Along each side of a drone's battery bay runs a member that keeps two corner plates apart and anchors a cord that limits the lid's swing. With the craft's centre as datum, the plates have M3 nuts at (108, ±86), and screws go in from above. Beside the nuts, the plates' edges toward the battery are at x = 103. The battery's side is at x = 95, with a strap 1.2 mm thick against it. In flight the plates squeeze the member with about 0.18 kN. The 2 mm cord is knotted underneath at (108, 0); if someone leans on the open lid, it pulls with 61 N toward the rear, rising at 35°. The shop needs 600 a year.

Squeezed over 172 mm between screws, this part must above all not buckle. A flat strip 13 x 1.21 mm would give way at about 45 N. Bent into an angle with a flange 10 mm deep, the same sheet holds about 2.4 kN with pinned ends, so one bend settles it.

I laser-cut it from 1.21 mm 5052-H32, 182 mm long, with 3.4 mm screw holes 5 mm from its ends. The flange hangs down at x = 100, which leaves the strap free beside the battery.

A 2.2 mm hole in the middle of the web passes the cord, and the knot bears on the underside. The upward part of its pull, 35 N, bends the rail by 1.5 N m. As an angle also bows sideways, that makes about 67 MPa at the flange's lower edge; the sheet yields at 160 MPa or more. The flat blank is too limp to tumble, so its edges are brushed.

CAD program (CadQuery, mm):

```python
"""Side rail.

X runs along the rail from its middle. Y = 0 is the flange's face toward the battery, at x = 100 on the craft, and -Y points away from the battery. Z = 0 is the web's underside.
"""

import cadquery as cq

STAY_HOLE = 2.2
M3_HOLE = 3.4
SHEET = 1.21
BEND_R = 1.6
CORNER_R = 3
RAIL_PITCHES = (172, 152)
RAIL_W, RAIL_H, RAIL_LINE, RAIL_END = 13, 10, 8, 5

pitch = RAIL_PITCHES[0]
thickness = SHEET

# The section of the bent sheet: web, bend and flange
rail = (
    cq.Workplane("YZ")
    .moveTo(-RAIL_W, 0)
    .lineTo(-BEND_R - thickness, 0)
    .tangentArcPoint((-thickness, -BEND_R), relative=False)
    .lineTo(-thickness, thickness - RAIL_H)
    .lineTo(0, thickness - RAIL_H)
    .lineTo(0, -BEND_R)
    .tangentArcPoint((-BEND_R - thickness, thickness), relative=False)
    .lineTo(-RAIL_W, thickness)
    .close()
    .extrude(pitch / 2 + RAIL_END, both=True)
)

rail = rail.edges("|Z").edges("<Y").fillet(CORNER_R)

screw_holes = (
    cq.Workplane("XY")
    .pushPoints([(pitch / 2, -RAIL_LINE), (-pitch / 2, -RAIL_LINE)])
    .circle(M3_HOLE / 2)
    .extrude(thickness)
)

# The eye is the hole for the lid's cord.
eye = cq.Workplane("XY").center(0, -RAIL_LINE).circle(STAY_HOLE / 2).extrude(thickness)

result = rail.cut(screw_holes).cut(eye)
```
